Two of these work side by side to close a rope gripper, and the harder the rope pulls, the harder they must squeeze. From the pivot, a 13.84 mm pin, each cam carries a key 50 mm above, made of two half rounds of 9.9 mm radius with middles 8 mm apart across the arm; a 9.84 mm pin 93 mm above, by which a hand lever turns it back; and a 7.84 mm spring trunnion 24 mm below. It swings from 13° open to 21.5° closed in a 6.75 mm gap between jaw and side plate, takes 4.45 kN at the key and half of a 206 N spring force at the tail, and is needed 12,000 times a year.

All four connections lie on one line, so a flat plate does the job. Stock of 6.35 mm leaves 0.2 mm of play on each side in the gap.

The key must turn with the cam, against 4.45 kN × 50 mm = 222 N m, so its hole has the key's own section, with 2.1 mm corner radii to ease the stress there. The head round it has a 25 mm radius, which leaves 11 mm of metal beyond the key's lobes. The pin holes keep at least 7 mm, more than the plate's thickness, so the webs survive blanking. Hollow curves of 12 and 25 mm radius join the eye, head and pivot.

At 12,000 a year a blanking die pays. The pin holes are then reamed and the key's hole broached. The steel is 42CrMo4, hardened to 48 HRC for the key's corners and phosphated to hold grease.

CAD program (OpenSCAD, mm):

```openscad
// Actuating cam.

$fn = 96;

CAM_T = 6.35;
CAM_ARM = 50;
CAM_EYE = 93;
CAM_TAIL = 24;
CAM_R = 25;
LOBE_R = 10;
LOBE_OFFSET = 8;
S_CORNER = 2.1;
JAW_PIN = 14;
LINK_PIN = 10;
TRUNNION = 8;
EYE_R = 14.5;
LINK_R = 12;

CAM_SIDE = [[0, 0, EYE_R], [41, 11, -25], [0, CAM_ARM, CAM_R]];

side = [each CAM_SIDE, [24, 84, -12]];
corners = [
    [0, -CAM_TAIL, 11],
    each side,
    [0, CAM_EYE, LINK_R],
    for (i = [len(side) - 1 : -1 : 0]) [-side[i].x, side[i].y, side[i].z]
];

// Points of an arc that starts at an angle and sweeps through a turn.
function arc(x, y, r, start, turn) =
    let (steps = max(1, ceil(abs(turn) * $fn / 360)))
    [for (i = [0 : steps])
        let (a = start + turn * i / steps)
        [x + r * cos(a), y + r * sin(a)]];

// Angle of the outward normal of the span between two corners.
function span_normal(a, b) =
    let (dx = b.x - a.x, dy = b.y - a.y)
    atan2(dy, dx) - acos((a.z - b.z) / norm([dx, dy]));

// The closed belt laid round the corners' circles; a negative radius is a hollow.
module outline(corners) {
    n = len(corners);
    normals = [for (i = [0 : n - 1]) span_normal(corners[i], corners[(i + 1) % n])];

    polygon([
        for (i = [0 : n - 1])
            let (
                c = corners[i],
                start = normals[(i + n - 1) % n],
                way = sign(c.z),
                turn = way * ((way * (normals[i] - start) + 720) % 360)
            )
            each arc(c.x, c.y, c.z, start, turn)
    ]);
}

// Two half rounds, offset along their diameter, about the upper one's middle.
module key_hole() {
    translate([-LOBE_OFFSET / 2, CAM_ARM])
        offset(r = -S_CORNER) offset(delta = S_CORNER)      // inner corners
            offset(r = S_CORNER) offset(delta = -S_CORNER)  // outer corners
                polygon([
                    each arc(0, 0, LOBE_R, 0, 180),
                    each arc(LOBE_OFFSET, 0, LOBE_R, 180, 180)
                ]);
}

linear_extrude(height = CAM_T)
    difference() {
        outline(corners);
        circle(d = JAW_PIN);
        translate([0, CAM_EYE]) circle(d = LINK_PIN);
        translate([0, -CAM_TAIL]) circle(d = TRUNNION);
        key_hole();
    }
```
